- Holds an imager and tilts it from level to straight down inside a clear dome.
- Datum: tilt axis along x; lens toward -y when level.
- Imager: 22 x 22 mm body from y = -12 to 16, lens 17 mm across to y = -32. It is fixed by two M2 screws from +x, at y = 10, z = ±6. Its 1.5 mm lead leaves on the -x side at the axis.
- Drive, +x side: 4 mm shaft with a flat 1.5 mm from its centre. Pivot, -x side: 8 mm hollow pin. Both end at least 12 mm from the middle and are held by M2 set screws in inserts.
- Fixed cheeks at x = ±19; dome's inside radius 39.5 mm.
- A fixed 2 mm stop screw lies 16 mm below the axis on the -x side, reaching in to x = -15.
- Torque 0.03 N m; 100 a year.

The head has to turn close inside a dome, so it is a slice of a 34 mm radius ball, 36 mm wide. That leaves 5.5 mm to the dome and 1 mm to each cheek. Its crossing walls and bores suit printing in PA12, with no tool.

A square sleeve, 22.4 mm inside with 1.8 mm walls, takes the imager from behind; the lens looks through an 18 mm hole. A 2.2 mm slot through the sleeve's side gives the lead room while the imager slides in.

The hubs have a D-shaped bore for the motor and an 8.3 mm bore for the pin. Both set screws enter from behind, at x = ±15.5. Two spokes on the -x side meet the stop screw about 1° beyond each end of the 90° range, so a lost step cannot wind up the lead.

The model, in CadQuery:

```python
"""Camera head. A slice of a ball about the tilt axis (x), with a sleeve for the imager, which looks along -y. Two spokes on its -x side meet the stop screw."""

import cadquery as cq

TILT_BEARING = (8, 16, 5)
HEAD_R = 34
HEAD_X = 18
PIN_D = TILT_BEARING[0]
IMAGER, IMAGER_SCREW, LEAD_GROOVE = 22, (10, 6), 2.2
TILT_SHAFT = 4
TILT_FLAT = 1.5
HUB_SCREW_X = 15.5
HUB_WALL = 4
PRINTED_PLAY = 0.15
HUB_SEATS = ((1, TILT_FLAT), (-1, PIN_D / 2))  # side of the head, and where its set screw bears


def d_shaft(d, flat, play=0):
    return (
        cq.Sketch()
        .circle(d / 2 + play)
        .push([(flat + 1 + play, 0)])
        .rect(2, d, mode="s")
        .reset()
    )


sleeve = IMAGER + 4
inside = (
    cq.Workplane("XY")
    .box(sleeve, 2 * HEAD_R, sleeve)
    .union(cq.Workplane("XY").box(6, 2, HEAD_R).translate((-HEAD_X + 3, 2.3, -HEAD_R / 2)))
    .union(cq.Workplane("XY").box(6, HEAD_R, 2).translate((-HEAD_X + 3, -HEAD_R / 2, 2.3)))
    .intersect(cq.Workplane("XY").sphere(HEAD_R - 0.5))
)
head = (
    cq.Workplane("XY")
    .sphere(HEAD_R)
    .cut(cq.Workplane("XY").sphere(HEAD_R - 1.6))
    .union(inside)
)
for side, seat in HUB_SEATS:
    head = head.union(cq.Workplane("YZ").circle(seat + HUB_WALL).extrude(side * HEAD_X))
head = head.intersect(cq.Workplane("XY").box(2 * HEAD_X, 3 * HEAD_R, 3 * HEAD_R))

imager_seat = cq.Workplane("XZ", origin=(0, -12, 0))
head = head.cut(imager_seat.rect(IMAGER + 0.4, IMAGER + 0.4).extrude(-2 * HEAD_R))
head = head.cut(imager_seat.circle(9).extrude(HEAD_R))
head = head.cut(
    cq.Workplane("XY", origin=(-IMAGER / 2 - LEAD_GROOVE, 0, 0))
    .box(LEAD_GROOVE, 2 * HEAD_R, LEAD_GROOVE, centered=(False, False, True))
)  # the lead lies here while the imager slides in

head = head.cut(cq.Workplane("YZ").circle(PIN_D / 2 + PRINTED_PLAY).extrude(-HEAD_X))
head = head.cut(
    cq.Workplane("YZ").placeSketch(d_shaft(TILT_SHAFT, TILT_FLAT, PRINTED_PLAY)).extrude(HEAD_X)
)
for side, seat in HUB_SEATS:
    x, top = side * HUB_SCREW_X, seat + HUB_WALL
    head = head.cut(cq.Workplane("XZ", origin=(x, 0, 0)).circle(1.5).extrude(-top))  # for an M2 insert
    head = head.cut(cq.Workplane("XZ", origin=(x, top, 0)).circle(1.8).extrude(-HEAD_R))
head = head.cut(
    cq.Workplane("YZ")
    .pushPoints([(IMAGER_SCREW[0], side * IMAGER_SCREW[1]) for side in (-1, 1)])
    .circle(1.2)
    .extrude(HEAD_X)
)

result = head
```
